In a servo gearbox, a wheel has to be driven low down while its own pinion works high up, with a fixed post standing in between on the same axis. Datum: the wheel's lower face, z up.

Post: 7 mm across, up to z 4.55. Your pinion starts there: module 0.3, 13 teeth, shift +0.45, turned down to 4.25 mm over its first 2.1 mm. You must carry it without slip at 0.37 N m.

Driving pinion: module 0.3, 11 teeth, shift +0.45, 20°, centres 8.85 mm, teeth at z −0.25 to 1.65. Above it on the same axis is a gear 6.3 mm across, z 1.65 to 6.9, then one of 14.1 mm from z 6.9. Below the driving pinion's teeth is one of 13.8 mm, z −1.25 to −0.25; the post is scooped out on that side to let it pass.

Keep 0.25 mm from everything that turns. The ratio is 48:11, the speed 900 rpm, in grease; 20,000 a year.

The post fills the middle, so the wheel becomes a bell: teeth at the mouth, a sleeve over the post, and a roof that holds the pinion.

The 48 teeth are 14.7 mm across and would hit the 6.3 mm gear, so they stop at z 1.4. Above that the sleeve is 9.6 mm outside, which passes the gear with 0.9 mm to spare. Its 7.6 mm bore clears the post by 0.3 mm. The wall is 1 mm, and 0.37 N m twists it at under 4 MPa.

The roof runs from z 4.55 to 6.65. That covers the full 2.1 mm of the pinion's shortened teeth and leaves 0.25 mm under the large gear. Its hole is broached to those teeth, so they take the torque.

It is turned from 16MnCr5 with the mouth outward, broached, hobbed and case-hardened; its end faces are ground.

The model, in CadQuery:

```python
"""Second wheel. A bell that reaches down over the fixed post, with its teeth at the mouth."""

import math
import cadquery as cq

LEAD_IN = 0.3


class Gear:
    def __init__(self, module, teeth, shift, backlash, addendum):
        self.module = module
        self.teeth = teeth
        self.shift = shift
        self.backlash = backlash
        self.addendum = addendum

    @property
    def pitch_r(self):
        return self.module * self.teeth / 2

    @property
    def tip_r(self):
        return self.pitch_r + self.module * (self.addendum + self.shift)

    @property
    def root_r(self):
        return self.pitch_r - self.module * (1.25 - self.shift)


def gear_pair(module, pinion_teeth, wheel_teeth, backlash):
    """A pinion with shortened tips and its wheel, shifted equally both ways; each is thinned by half the mesh's backlash."""
    return Gear(module, pinion_teeth, SHIFT, backlash / 2, PINION_ADDENDUM), Gear(module, wheel_teeth, -SHIFT, backlash / 2, 1)


PRESSURE_ANGLE, SHIFT, PINION_ADDENDUM = 20, 0.45, 0.85  # the steel pinions keep tip lands of 0.44 x module and more; contact ratios are 1.33 and more
FINE = 0.3  # module
_, SECOND_WHEEL = gear_pair(FINE, 11, 48, 0.04)
SECOND_PINION, _ = gear_pair(FINE, 13, 46, 0.034)
SECOND_WHEEL_T = 1.4
OUTPUT_WHEEL_T = 5
GEAR_CLEAR = 0.25
BELL_D, BELL_BORE, BELL_ROOF = 9.6, 7.6, 2.1
BELL_H = SECOND_WHEEL_T + GEAR_CLEAR + OUTPUT_WHEEL_T
STUB_D = 4.25  # the teeth are turned down to this where the wheel is pressed on
PILOT_D = 3.7  # the wheel's hole before it is broached
STUB_PRESS = 0.015  # a light press: the teeth carry the torque, and each wheel is shut in endwise


def polar(r, degrees):
    return r * math.cos(math.radians(degrees)), r * math.sin(math.radians(degrees))


def half_tooth(gear, r):
    """Half the angle of an involute tooth at radius r."""
    alpha = math.radians(PRESSURE_ANGLE)
    roll = math.acos(min(1, gear.pitch_r * math.cos(alpha) / r))
    thickness = gear.module * (math.pi / 2 + 2 * gear.shift * math.tan(alpha)) - gear.backlash
    return math.degrees(thickness / (2 * gear.pitch_r) + math.tan(alpha) - alpha - math.tan(roll) + roll)


def teeth(gear):
    """The outline of a spur gear, with a tooth on +x and rounded roots."""
    base, pitch = gear.pitch_r * math.cos(math.radians(PRESSURE_ANGLE)), 360 / gear.teeth
    flank = [(r, half_tooth(gear, r)) for r in (base, (base + gear.tip_r) / 2, gear.tip_r)]
    outline = cq.Workplane("XY").moveTo(*polar(base, -flank[0][1]))
    for a in (k * pitch for k in range(gear.teeth)):
        rising = [polar(r, a - half) for r, half in flank]
        falling = [polar(r, a + half) for r, half in flank]
        outline = (
            outline.threePointArc(rising[1], rising[2])
            .lineTo(*falling[2])
            .threePointArc(falling[1], falling[0])
            .threePointArc(polar(gear.root_r, a + pitch / 2), polar(base, a + pitch - flank[0][1]))
        )
    return outline.close()


def socket_corners(pinion):
    """The broached hole of a wheel: the shortened teeth of its pinion, tight on their tips."""
    tip, foot = (STUB_D - STUB_PRESS) / 2, PILOT_D / 2
    flank = [(r, half_tooth(pinion, r)) for r in (foot, (foot + tip) / 2, tip)]
    tooth = [*[(r, -half) for r, half in flank], (tip, 0), *flank[::-1]]
    return [polar(r, k * 360 / pinion.teeth + a) for k in range(pinion.teeth) for r, a in tooth]


bell = cq.Workplane("XY").circle(BELL_D / 2).extrude(BELL_H).faces(">Z").edges().chamfer(LEAD_IN)
bore = cq.Workplane("XY").circle(BELL_BORE / 2).extrude(BELL_H - BELL_ROOF)
socket = cq.Workplane("XY").polyline(socket_corners(SECOND_PINION)).close().extrude(BELL_H)

result = teeth(SECOND_WHEEL).extrude(SECOND_WHEEL_T).union(bell).cut(bore).cut(socket)
```
